Each prosthetic ankle has two rotary throttles, and this spindle is the moving part of both: 3,000 a year. Heights in mm from the seat on which its collar rests.
- Bore below the seat: 5.0 diameter, open to the oil at its lower end, −15.5. A 2 mm port joins it sideways at −12.8. Oil flows from port to end in one throttle, from end to port in the other.
- Seal: O-ring 3.2 × 1.
- Around the seat: a recess 8.2 in diameter, with a side pocket out to radius 5.5, centred over the port. The pocket's ends must stop a 2 mm wide lug after 110° of travel.
- Above: thrust bearing 3 × 8 × 3.5, under a plate at 4.8 with a 3.2 hole. Then a coupling with a slot 1.5 wide, from 6.4 to 8.4.
- Oil at up to 200 bar pushes the spindle up with 390 N at most.
- The drive gives 0.05 N m. Flow must close gently rather than at once.

With only 0.05 N m to turn it, the spindle must run freely yet leak little. It is turned from stainless 303, its metering end, collar and tang are milled, and the running diameter is ground to 4.98 mm for 0.02 mm of play.

Half of the lower end is cut away over 4 mm. Turned one way, the open half joins the port to the bore's end; turned the other, the solid half covers it. A notch, 0.5 mm deep at the edge, runs out about 1.5 mm along that solid half, so the last 0.4 mm² of opening closes over about 37° instead of suddenly.

The O-ring groove is 3.4 mm in diameter, a 20% squeeze. The 1.2 mm collar passes the oil's thrust to the bearing, and its lug, reaching 5.4 mm, meets the pocket's ends. A 2.98 mm stem carries the bearing and ends in a 1.45 mm tang that slides in the coupling.

The part in build123d (millimetres):

```python
"""Valve spindle. Its origin is the collar's underside. Half of its end is cut away: turned, the other half covers the port.

A notch runs out round that half, and meters the last 0.4 mm2 over 37 degrees."""

import math
from build123d import *

LEAD = 0.3  # lead-in chamfer
VALVE_SHUT = -80
VALVE_OPEN = 30
UPPER_PORT_Z = -15.6
SPINDLE_D, SPINDLE_PLAY, SPINDLE_END_Z, SPINDLE_CUT, NOTCH_D, NOTCH_L = 5, 0.02, -17.6, 4, 1, 1.6
COLLAR_D = 7
COLLAR_T = 1.2
COLLAR_Z = -2.8
STOP_LUG_W = 2
STOP_LUG_R = 4.4
STOP_LUG_FILLET = 0.6
STOP_LUG_ANGLE = 180 - (VALVE_SHUT + VALVE_OPEN) / 2
SPINDLE_GROOVE_D, SPINDLE_GROOVE_W, SPINDLE_SEAL_Z, STEM_D, STEM_Z, TANG_T, TANG_L = 3.4, 1.4, -3.5, 2.98, 5.6, 1.45, 2.2


def sin(degrees):
    return math.sin(math.radians(degrees))


def tan(degrees):
    return math.tan(math.radians(degrees))


def outline(corners):
    """A flat face through corners (x, y) or (x, y, radius)."""
    points, turns = [Vector(c[0], c[1]) for c in corners], []
    for k, (p, c) in enumerate(zip(points, corners)):
        r = c[2] if len(c) > 2 else 0
        a, b = ((q - p).normalized() for q in (points[k - 1], points[(k + 1) % len(points)]))
        half = a.get_angle(b) / 2
        turns.append((p + a * (r / tan(half)), p + (a + b).normalized() * (r / sin(half) - r), p + b * (r / tan(half))) if r else (p,))
    edges = []
    for turn, following in zip(turns, turns[1:] + turns[:1]):
        if len(turn) > 1:
            edges.append(Edge.make_three_point_arc(*turn))
        edges.append(Edge.make_line(turn[-1], following[0]))
    face = Face(Wire(edges))
    return face if face.normal_at().Z > 0 else -face


def turned(profile):
    """A solid of revolution about z through corners (radius, z)."""
    return Solid.revolve(Plane.XZ * outline(profile), 360, Axis.Z)


def facing(at, way):
    """The place of something at a point, with its z along way."""
    return Plane(at, z_dir=way).location


UP = (0, 0, 1)
SIDES = (1, -1)


def groove(r, d, z, w):
    """The corners of a ring groove of diameter d in a face of radius r, going up."""
    return [(r, z - w / 2), (d / 2, z - w / 2), (d / 2, z + w / 2), (r, z + w / 2)]


def collar():
    """A valve spindle's collar, with its stop lug."""
    with BuildSketch() as plan:
        Circle(COLLAR_D / 2)
        with Locations(Rot(0, 0, STOP_LUG_ANGLE)):
            SlotCenterPoint((STOP_LUG_R / 2, 0), (STOP_LUG_R, 0), STOP_LUG_W)
        fillet([v for v in plan.vertices() if abs(Vector(v).length - COLLAR_D / 2) < 0.01 and v.X < 0], STOP_LUG_FILLET)
    return plan.sketch.face()


r, end, tip = (SPINDLE_D - SPINDLE_PLAY) / 2, SPINDLE_END_Z - COLLAR_Z, STEM_Z - COLLAR_Z
with BuildPart() as spindle:
    add(turned([(0, end), (r - LEAD, end), (r, end + LEAD), *groove(r, SPINDLE_GROOVE_D, SPINDLE_SEAL_Z, SPINDLE_GROOVE_W), (r, 0), (STEM_D / 2, 0), (STEM_D / 2, tip - LEAD), (STEM_D / 2 - LEAD, tip), (0, tip)]))
    extrude(collar(), COLLAR_T, dir=UP)
    with Locations((0, SPINDLE_D / 2, end)):
        Box(2 * SPINDLE_D, SPINDLE_D, 2 * SPINDLE_CUT, mode=Mode.SUBTRACT)
    with Locations(facing((-SPINDLE_D / 2, 0, UPPER_PORT_Z - COLLAR_Z), (0, 1, 0))):
        Cylinder(NOTCH_D / 2, 2 * NOTCH_L, mode=Mode.SUBTRACT)
    with Locations(*[(0, side * (TANG_T + STEM_D) / 2, tip) for side in SIDES]):
        Box(2 * STEM_D, STEM_D, 2 * TANG_L, mode=Mode.SUBTRACT)

result = spindle.part
```
